One stud has two jobs here, on opposite sides of a 2.5 mm frame cheek with a 5 mm hole.

Inside the cheek, it is the pivot of a selector that rocks through 20°. The selector has two eyes of 5 mm bore; their outer faces lie 10.5 and 24.5 mm from the cheek's inner face. It is slid on from the free end.

Outside, the stud holds a steel stop ring against the cheek: bore 5 mm, 7.9 mm across, 3.5 mm high, with a 0.8 mm countersink in its outer face. When the switch opens, a crank strikes the ring sideways, on average 2.25 mm above the cheek, with an estimated 2.6 kN, still to be tested. A link sweeps across the ring with 0.8 mm between them, so little may stand up there.

The switch is opened and closed 6,000 times in its life. We build 10,000 a year.

The crank's blow sizes the outer end. The 5 mm shank takes 2.6 kN over 19.6 mm², a shear of 132 MPa. The ring also tries to tip about its edge, 3.9 mm from the axis: 2,600 x 2.25 / 3.9 = 1.5 kN of pull, or 76 MPa. Cold-headed C10C stands that and is still soft enough to rivet.

The shank passes through cheek and ring and is riveted into the countersink. It ends only 0.2 mm proud, which leaves 0.6 mm under the passing link; one rivet thus holds both stud and ring.

Inside, a 7 mm collar bears on the cheek and fills the way to the selector, 10.4 mm. A 4.85 mm journal then runs through both eyes, which keeps the selector square. A rolled clip groove at 24.6 mm holds it with 0.2 mm of end play.

The stud is a plain stepped piece, so heading makes it without turning. It is zinc plated before riveting.

The part in CadQuery (millimetres):

```python
"""Selector stud."""

import cadquery as cq

SHEET = 2.5
CHEEK_RIGHT = 103
INNER_RIGHT = CHEEK_RIGHT - SHEET
PIN = 5
RING_HIGH = 3.5
RING_SINK = 0.8
RUN5 = PIN - 0.15
THIN = 2
SELECTOR_EAR_X = 89
BUTTON_X = (36, 77)


def ring_tenon():
    """Passes through the cheek and a stop ring, and is riveted into the ring's countersink."""
    grip = SHEET + RING_HIGH
    return [(0, -grip - 0.2), (PIN / 2, -grip - 0.2), (PIN / 2 + RING_SINK, -grip), (PIN / 2, RING_SINK - grip), (PIN / 2, 0)]


def clip_groove(diameter, at):
    """The groove for a DIN 6799 clip, as part of a pin's profile."""
    root, wide = CLIP_GROOVES[round(diameter)]
    return [(diameter / 2, at), (root / 2, at), (root / 2, at + wide), (diameter / 2, at + wide)]


def pin_end(diameter, at):
    return [(diameter / 2, at - 0.3), (diameter / 2 - 0.3, at), (0, at)]


def collar(diameter, long, then):
    return [(diameter / 2, 0), (diameter / 2, long), (then / 2, long)]


def round_piece(*profile):
    """The profile is in (radius, height)."""
    return cq.Workplane("XZ").polyline(profile).close().revolve(360, (0, 0), (0, 1))


CLIP_GROOVES = {3: (2.3, 0.65), 4: (3.2, 0.65), 5: (4, 0.75), 10: (8, 1.05)}  # root and width, by shaft
EAR_BACK = SELECTOR_EAR_X + THIN / 2

groove = INNER_RIGHT - BUTTON_X[1] + THIN / 2 + 0.1

result = round_piece(*ring_tenon(), *collar(7, INNER_RIGHT - EAR_BACK - 0.1, RUN5), *clip_groove(RUN5, groove), *pin_end(RUN5, groove + 2))
```
